- Intermediate gear on a fixed 3 mm hardened pin, between two bosses 11.5 mm apart. Distances below run from the boss on the motor's side.
- Driven by: 11-tooth pinion, module 0.5, shift +0.4, axis 12.5 mm away, present from 0 to 5 mm. Ratio 3.55.
- Drives: 39-tooth wheel, module 0.6, shift -0.4, axis 15.3 mm away, from 7.3 to 11.3 mm. Ratio 3.25.
- That wheel's own pinion, radius 4.8 mm, fills the space from 0.2 to 7.3 mm on the same axis.
- 1,550 rpm, 0.23 N m, both directions, 25% duty, greased for life.
- Quantity: 50,000 a year, for a low-priced actuator.

Two toothed rings on one axis, made cheaply and in number, suit powder pressing: wheel, hub and pinion come out in one piece, with no joint to slip.

The wheel has 39 teeth of module 0.5 and is 4 mm wide. Its tips pass the neighbouring pinion by about 0.4 mm. The output pinion has 12 teeth of module 0.6, shifted out by 0.4 against undercut. Its 64 N over 4 mm of tooth gives roughly 75 MPa, which hardened sintered steel carries.

Between them a 12 mm hub, 2.7 mm high, fills the length in which nothing meshes. It keeps the slender toothed part down to 4.4 mm, which is easier to fill with powder, and stops 0.4 mm short of the next wheel.

The overall length of 11.1 mm leaves 0.4 mm between the bosses. The bore is reamed while soft, then honed after hardening to 3.05 mm for a running fit.

CAD program (CadQuery, mm):

```python
"""First gear. z = 0 is the wheel's outer face, 0.2 mm from the boss on the motor's side with the end play shared equally; z runs away from the motor."""

import math
import cadquery as cq

PIN_SLIP = 3.05
STAGE_1 = (0.5, 11, 39)
STAGE_2 = (0.6, 12, 39)
SHIFT, BACKLASH = 0.4, 0.1
GEAR_L = 11.1
WHEEL_W = 4
HUB_D, HUB_H = 12, 2.7


def polar(r, angle):
    return r * math.cos(math.radians(angle)), r * math.sin(math.radians(angle))


def gear_outline(module, teeth, pinion):
    """Involute teeth of 20 degrees, two arcs to a flank, with round roots. Pinions are shifted out; wheels are shifted in and carry the backlash."""
    shift, play = (SHIFT, 0) if pinion else (-SHIFT, BACKLASH)
    pressure, pitch = math.radians(20), module * teeth / 2
    base, tip, root = pitch * math.cos(pressure), pitch + module * (1 + shift), pitch - module * (1.25 - shift)
    foot = root + module / 4

    def half_tooth(r):
        roll = math.acos(min(base / r, 1))
        return math.degrees((module * (math.pi / 2 + 2 * shift * math.tan(pressure)) - play) / (2 * pitch) + math.tan(pressure) - pressure - math.tan(roll) + roll)

    radii = [foot + (tip - foot) * k / 4 for k in range(5)]
    outline = cq.Workplane("XY").moveTo(*polar(foot, -half_tooth(foot)))
    for k in range(teeth):
        middle, step = k * 360 / teeth, 360 / teeth
        rising = [polar(r, middle - half_tooth(r)) for r in radii]
        falling = [polar(r, middle + half_tooth(r)) for r in reversed(radii)]
        tooth = [*rising, polar(tip, middle), *falling, polar(root, middle + step / 2), polar(foot, middle + step - half_tooth(foot))]
        for start in range(0, len(tooth) - 1, 2):
            outline = outline.threePointArc(tooth[start + 1], tooth[start + 2])
    return outline.close()


wheel = gear_outline(STAGE_1[0], STAGE_1[2], False).extrude(WHEEL_W)
hub = cq.Workplane("XY", origin=(0, 0, WHEEL_W)).circle(HUB_D / 2).extrude(HUB_H)
pinion = gear_outline(*STAGE_2[:2], True).extrude(GEAR_L)

# The bore, with a chamfer at each mouth
r = PIN_SLIP / 2
mouth = r + 0.2
bore = (
    cq.Workplane("XZ")
    .polyline([(0, 0), (mouth, 0), (r, mouth - r), (r, GEAR_L - mouth + r), (mouth, GEAR_L), (0, GEAR_L)])
    .close()
    .revolve(360, (0, 0, 0), (0, 1, 0))
)

result = (
    wheel.union(hub)
    # The round edge at the hub's foot
    .edges(cq.selectors.NearestToPointSelector((0, 0, WHEEL_W)))
    .fillet(0.5)
    .union(pinion)
    .cut(bore)
)
```
